A 36 V battery pack, worn on the back, holds ten 18650 cells side by side. One of these parts at each end of the cells keeps them apart and in place.

- Cells are up to 18.6 mm across and 65.2 mm long, with a 0.2 mm paper ring on one end.
- From the middle of the group, the cells' axes lie at 0, ±19.6 and ±39.2 mm along the pack, in two rows at ±9.8 mm.
- Nickel-plated links, 10 mm wide and 0.3 thick, are welded flat on the cell ends after assembly. They run along the rows and once across them.
- The case leaves 68 mm along the cells, 40.4 mm across the rows, and 101 mm along the pack, centred on the group.
- The part must insulate, and hold the cells when the pack is dropped on its side.
- Both ends take the same piece; 200 are needed a year.

The cells must be held at their rims while their ends stay open for welding. I print the holder from PA12 powder, which insulates and needs no mould for 200 a year.

It is 98.7 x 39.9 x 6 mm. Ten bores of 18.9 mm are 0.3 mm wider than the largest cell and leave webs of 0.7 mm between neighbours, which can still be printed. Each bore surrounds the last few millimetres of a can. The bores need that play for the process: powder printing strays by about 0.3 mm, so one can come out at 18.6 mm, which just takes the largest cell. A bore of 18.7 mm could come out at 18.4 mm, 0.2 mm too small.

Two lips, 1 mm thick, run along the long edges and stop the outer part of each can's rim. Between them a channel 30.6 mm wide is cut 1.5 mm deep, which is 0.5 mm deeper than the lips. The cell ends therefore stand clear of the plastic, and the links lie flat on them with 0.5 mm to spare at each lip.

The part in FreeCAD (millimetres):

```python
"""Cell holder. One at each end keeps the cells at least 0.7 apart. Its two lips stop the cans' rims; between them it is cut back, so that the links lie flat on the cells. x runs along the cells from the middle of their length, y along the pack and z across the rows; the middle of the group lies at y = 5.6, z = 22.2."""

import FreeCAD as App
import Part
from FreeCAD import Vector

CELL_PITCH = 19.6
CELL_ROWS = 5
CELL_FIRST_Y = -33.6
HOLDER_T, HOLDER_BORE, HOLDER_FLOOR_X, HOLDER_LIP, LINK_PLAY = 6, 18.9, 32.7, 1, 0.5  # for IEC 18650 at its largest, 18.6 x 65.2, with its insulator; the bore may print 0.3 too small
HOLDER_X = HOLDER_FLOOR_X + HOLDER_LIP
PACK_H = 132
PACK_T = 44.4
TAB_W = 10


def centred_box(x, thickness, length, width):
    """A box from x upwards, centred on the group of cells in y and z."""
    mid_y = CELL_FIRST_Y + (CELL_ROWS - 1) * CELL_PITCH / 2
    return Part.makeBox(thickness, length, width, Vector(x, mid_y - length / 2, PACK_T / 2 - width / 2))


CELL_POINTS = [(CELL_FIRST_Y + row * CELL_PITCH, (PACK_T + way * CELL_PITCH) / 2) for way in (-1, 1) for row in range(CELL_ROWS)]

web = CELL_PITCH - HOLDER_BORE
holder = centred_box(HOLDER_X - HOLDER_T, HOLDER_T, CELL_ROWS * CELL_PITCH + web, 2 * CELL_PITCH + web)
corners = [e for e in holder.Edges if abs(e.Length - HOLDER_T) < 1e-6]
holder = holder.makeFillet(CELL_PITCH / 2, corners)

for y, z in CELL_POINTS:
    holder = holder.cut(Part.makeCylinder(HOLDER_BORE / 2, HOLDER_T, Vector(HOLDER_FLOOR_X - HOLDER_T, y, z), Vector(1, 0, 0)))

link_depth = HOLDER_LIP + LINK_PLAY
holder = holder.cut(centred_box(HOLDER_X - link_depth, link_depth, PACK_H, CELL_PITCH + TAB_W + 2 * LINK_PLAY))

result = holder
Part.show(result)
```
